Background: in a drawer slide, the drawer rail rolls on a middle rail. This piece spaces the rollers and balls between them.

Requirements, with x from the rails' centre line, y from the piece's middle and z from the middle rail's top:
- Rollers 6 × 12 mm run on the top, under the drawer rail's roof at z 6.
- Balls of 4 mm run at x ±11.85, z -7.35, under the middle rail's shoulders, which reach x ±12. They hold the drawer rail down.
- The drawer rail's inner walls are at x ±13.9.
- Stops meet the piece's ends at y ±74, between x -7.5 and 11.5, with 100 N. A rubber buffer 22 mm wide, 4 mm thick and 3 mm high takes the blow at each end. It must stay on without glue, and its back may be shaped to suit.
- With the drawer open, 200 N acts at y -100.
- The same piece fits left and right slides; 40,000 a year.

The stops leave 148 mm. Two 4 mm buffers take 8 mm of it, so the cage is 140 mm long. I put two rollers near each end, at 52 and 60 mm from the middle, and three balls a side at 44, 52 and 60 mm. With the drawer open the rear balls hold down 200 × 40 / 120 = 67 N.

It is moulded in acetal, which lets rollers and balls snap in. The plate is 3 mm thick and 27.4 mm wide, 0.2 mm clear of each wall. Two windows leave 6 mm side bars and a crossbar in the middle.

Fingers reach down beside the middle rail, and their feet hold the balls under its shoulders. The gap between feet is 3.7 mm, so a 4 mm ball snaps in from below. Windows above the feet let the mould open straight up and down.

Each end has a dovetail socket 9 mm wide and 3.5 mm deep. A slightly wider rubber tail is squeezed into it and holds the buffer.

CAD program (FreeCAD, mm):

```python
"""Upper cage. Rollers in the plate on the middle rail, balls between the fingers that reach under its shoulders.

The middle rail's top lies at z = MID_TOP, 24.79 above the program's origin."""

import FreeCAD as App
import Part
from FreeCAD import Vector
from math import radians, sin, sqrt, tan

RUN = 83  # from stop to stop, of each cage and of the rail on it; the stroke takes 78.5, the rest is for cage creep
GAP = 0.2  # running clearance of mouldings
DRAFT = 1
TRAY_Z = 19
RECESS = 13
FLOOR_Z = TRAY_Z + RECESS
ROLLER_D = 6
UPPER_ROLLER_L = 12
BALL_D = 4
SIDE_ROLLER_D = 3
GUIDE_D = 11.5
PLAY, SIDE_PLAY = 0.1, 0.16  # up and down in each stage; from side to side in the lower one
PITCH = 8
CAB_T, MID_T = 1.9, 1.52
DRAWER_T = 1.21
MID_TOP = FLOOR_Z - DRAWER_T - ROLLER_D
MID_INSIDE = GUIDE_D + CAB_T + SIDE_ROLLER_D + SIDE_PLAY
MID_REAR = 111
MID_W = 24
MID_L = 240
MID_Y = MID_REAR - MID_L
SHOULDER = MID_W / 2 - 2 * MID_T + 1.5 * MID_T * tan(radians(67.5))  # where top and ball track would meet
BALL_X = MID_INSIDE / 2 + MID_T + (BALL_D + PLAY) / 2
BALL_Z = MID_TOP - MID_T / 2 - (SHOULDER - BALL_X) - (MID_T + BALL_D + PLAY) / sqrt(2)
DRAWER_HALF = BALL_X + BALL_D / 2 + PLAY / 2 + DRAWER_T
CAGE_T = 3
RELIEF = 1.5
NIP = 0.3
BUFFER_L = 4
DOVETAIL_W = 9
DOVETAIL_L = 3.5
DOVETAIL_ANGLE = 70
UPPER_Y, UPPER_REAR, BAYS = MID_Y + 5, MID_REAR - 4 - RUN, 2  # over the buffers
UPPER_L, UPPER_W, UPPER_Z = UPPER_REAR - UPPER_Y - 2 * BUFFER_L, 2 * (DRAWER_HALF - DRAWER_T - GAP), MID_TOP + ROLLER_D / 2
STATIONS, BALLS = ([end * (UPPER_L / 2 - 10 - i * PITCH) for end in (-1, 1) for i in range(count)] for count in (2, 3))
FINGERS = sorted({y + way * PITCH / 2 for y in BALLS for way in (-1, 1)})
FINGER_L, FOOT_X, FOOT_H = PITCH - BALL_D + NIP + GAP, BALL_X - 1.3, 2.4
SLOPE = tan(radians(DRAFT / 2))
UP = Vector(0, 0, 1)


def centred_box(x, y, z, length, width, height):
    return Part.makeBox(length, width, height, Vector(x - length / 2, y - width / 2, z - height / 2))


def rectangle(x, y, z, width, length):
    """The corners of a level rectangle round (x, y, z)."""
    return [Vector(x + i * width / 2, y + j * length / 2, z) for i, j in ((-1, -1), (1, -1), (1, 1), (-1, 1))]


def between(first, second):
    """The solid between two level outlines with parallel sides."""
    sides = [[first[i - 1], first[i], second[i], second[i - 1]] for i in range(len(first))]
    faces = [Part.Face(Part.makePolygon(points + points[:1])) for points in [first, second] + sides]
    return Part.makeSolid(Part.makeShell(faces))


def drafted_block(x, y, z, width, length, height):
    """A block that narrows from its outline at z, upward or, with a negative height, downward."""
    loss = 2 * abs(height) * SLOPE
    return between(rectangle(x, y, z, width, length), rectangle(x, y, z + height, width - loss, length - loss))


def roller_pockets(length, ys, z):
    """Snap pockets: they wrap round their rollers, and are open above and below."""
    inside = length - 2 * GAP
    pockets = []
    for y in ys:
        pockets.append(Part.makeCylinder((ROLLER_D + GAP) / 2, inside, Vector(-inside / 2, y, z), Vector(1, 0, 0)))
        pockets.append(centred_box(0, y, z, inside, ROLLER_D - NIP, ROLLER_D))
    reliefs = [  # the lips end short of the corners
        centred_box(way * (length + GAP - RELIEF) / 2, y, z, RELIEF, ROLLER_D + 2 * GAP, ROLLER_D)
        for way in (-1, 1)
        for y in ys
    ]
    return pockets + reliefs


def dovetail():
    """The notch in the +y end of the plate's upper half. It widens toward -y, and with the draft toward the top."""
    inner, outer = UPPER_L / 2 - DOVETAIL_L, UPPER_L / 2 + 1
    angle = radians(DOVETAIL_ANGLE)
    outlines = []
    for height in (0, CAGE_T):
        spread = height * SLOPE
        half = DOVETAIL_W / 2 + spread / sin(angle)
        neck = half - (outer - inner) / tan(angle)
        wide = half + spread / tan(angle)
        corners = [(-wide, inner - spread), (wide, inner - spread), (neck, outer), (-neck, outer)]
        outlines.append([Vector(x, y, UPPER_Z + height) for x, y in corners])
    return between(*outlines)


def upper_windows():
    """Cored from above: the room over each finger's foot, in which the middle rail's shoulder runs."""
    inner, outer = FOOT_X - GAP, MID_W / 2 + GAP
    height = 2 * ROLLER_D
    flare = 2 * height * SLOPE  # what the draft adds to the width at the top
    z = BALL_Z + FOOT_H / 2 + height
    return [
        drafted_block(way * (inner + outer) / 2, y, z, outer - inner + flare, FINGER_L + flare, -height)
        for way in (-1, 1)
        for y in FINGERS
    ]


def opening(width, length):
    """An opening of the plate's upper half, with round corners. It widens toward the top."""
    spread = CAGE_T * SLOPE
    top = UPPER_Z + CAGE_T
    core_w, core_l = width - 2 * CAGE_T, length - 2 * CAGE_T
    across = between(rectangle(0, 0, UPPER_Z, width, core_l), rectangle(0, 0, top, width + 2 * spread, core_l))
    along = between(rectangle(0, 0, UPPER_Z, core_w, length), rectangle(0, 0, top, core_w, length + 2 * spread))
    corners = []
    for i, centre in enumerate(rectangle(0, 0, UPPER_Z, core_w, core_l)):
        corner = Part.makeCone(CAGE_T, CAGE_T + spread, CAGE_T, centre, UP, 90)
        corners.append(corner.rotated(centre, UP, 180 + 90 * i))
    return across.multiFuse([along] + corners).removeSplitter()


bay = min(map(abs, BALLS)) * 2 / BAYS - CAGE_T

openings = [
    opening(UPPER_W - 4 * CAGE_T, bay - 2 * CAGE_T).translated(Vector(0, (i - (BAYS - 1) / 2) * bay, 0))
    for i in range(BAYS)
]

# The plate drafts both ways from its middle
notch = dovetail()
upper_half = drafted_block(0, 0, UPPER_Z, UPPER_W, UPPER_L, CAGE_T / 2).cut(
    openings + [notch, notch.rotated(Vector(0, 0, 0), UP, 180)]
)
plate = upper_half.fuse(upper_half.mirror(Vector(0, 0, UPPER_Z), UP))

fingers = [
    drafted_block(
        way * (FOOT_X + UPPER_W / 2) / 2, y, UPPER_Z, UPPER_W / 2 - FOOT_X, FINGER_L, BALL_Z - FOOT_H / 2 - UPPER_Z
    )
    for way in (-1, 1)
    for y in FINGERS
]

balls = [Part.makeSphere((BALL_D + GAP) / 2, Vector(x, y, BALL_Z)) for x in (-BALL_X, BALL_X) for y in BALLS]

result = (
    plate.multiFuse(fingers)
    .removeSplitter()
    .cut(upper_windows())
    .cut(balls)
    .cut(roller_pockets(UPPER_ROLLER_L, STATIONS, UPPER_Z))
    .removeSplitter()
)
Part.show(result)
```
